Behind the motor in each leg housing run cables that need protection from knocks and from clothing. Design the cover that closes the housing's back.

Measure from the joint's axis, z along the housing and y to the rear. Two bulkheads support the cover, at z 55 to 63 and 174 to 184. Both are 61 mm wide, end at y 50.5 and have rear corners of R20. Each has two M3 threads in its rear face, 9 mm either side of the middle, at z 59 and 179. Each bulkhead also has an open cable slot there, which the cover must shut. The side plates end at y 28, and their outer faces are 64 apart up to z 105; the cover should run on flush with them there. From z 105 to 184 ribs that guide a rail run along the plates' rear edges, and stand 5.7 mm further out on each side.

It carries no drive load, only bumps against chairs. People touch it, indoors. Four go into a machine, so 240 a year.

Flush with plates 64 mm apart, over bulkheads 61 mm wide, leaves 1.5 mm a side, and that sets the sheet: 1.5 mm 5052. It is laser-cut with its four 3.4 mm holes while flat, then rolled, so it needs no tool of its own. Rolls leave an edge straight, and the bends begin only 2.2 mm from the long edges, so the blank is cut 20 mm over at each of these and trimmed after rolling.

The two bends have an inside radius of 20 mm, to lie on the bulkheads' corners. That is gentle for this sheet, and the round back stiffens the 111 mm between the supports. The cover is 129 mm long, from the near face of one bulkhead to the far face of the other, so it shuts both cable slots.

Its long edges stop 0.3 mm short of the side plates, which leaves room for the coating and for bending errors. Tumbling rounds the edges before powder coating, because hands and clothes will rub on them.

The part in CadQuery (millimetres):

```python
"""Rear cover. It is drawn from one long edge: x runs to the rear from y 28.3 in the housing, y runs along the housing from the joint's axis, and z runs across from the outer face of one side plate."""

import cadquery as cq

HOUSING_L = 184
REAR_Y = 28
PLATE_IN = 27
PLATE_T = 5
PLATE_OUT = PLATE_IN + PLATE_T
BULKHEAD_T, END_T, FLANGE_Z, BACK_Y, BACK_R = 8, 10, 55, 50.5, 20
END_Z = HOUSING_L - END_T
BULKHEAD_ZS = (FLANGE_Z + BULKHEAD_T / 2, END_Z + END_T / 2)
REAR_SCREW_X = 9
REAR_T = 1.5
CLEARANCE = {3: 3.4, 4: 4.5, 5: 5.5, 6: 6.6, 8: 9}

LEG = BACK_Y - BACK_R - REAR_Y - 0.3
WEB = 2 * (PLATE_OUT - REAR_T - BACK_R)
WIDTH = 2 * PLATE_OUT
INNER_X = LEG + BACK_R
OUTER_X = INNER_X + REAR_T
BEND_Z = REAR_T + BACK_R

cover = (
    cq.Workplane("XZ", origin=(0, FLANGE_Z, 0))
    .moveTo(0, 0)
    .lineTo(LEG, 0)
    .tangentArcPoint((OUTER_X, BEND_Z), relative=False)
    .lineTo(OUTER_X, BEND_Z + WEB)
    .tangentArcPoint((LEG, WIDTH), relative=False)
    .lineTo(0, WIDTH)
    .lineTo(0, WIDTH - REAR_T)
    .lineTo(LEG, WIDTH - REAR_T)
    .tangentArcPoint((INNER_X, BEND_Z + WEB), relative=False)
    .lineTo(INNER_X, BEND_Z)
    .tangentArcPoint((LEG, REAR_T), relative=False)
    .lineTo(0, REAR_T)
    .close()
    .extrude(-(HOUSING_L - FLANGE_Z))
)

# The screw holes end at the bends, so each has a narrow flat on its outer side.
back = cq.Workplane("YZ", origin=(INNER_X - 1, 0, PLATE_OUT))
holes = (
    back.pushPoints([(y, x * REAR_SCREW_X) for y in BULKHEAD_ZS for x in (-1, 1)])
    .circle(CLEARANCE[3] / 2)
    .extrude(REAR_T + 2)
    .intersect(back.rect(3 * HOUSING_L, WEB).extrude(REAR_T + 2))
)

result = cover.cut(holes)
```
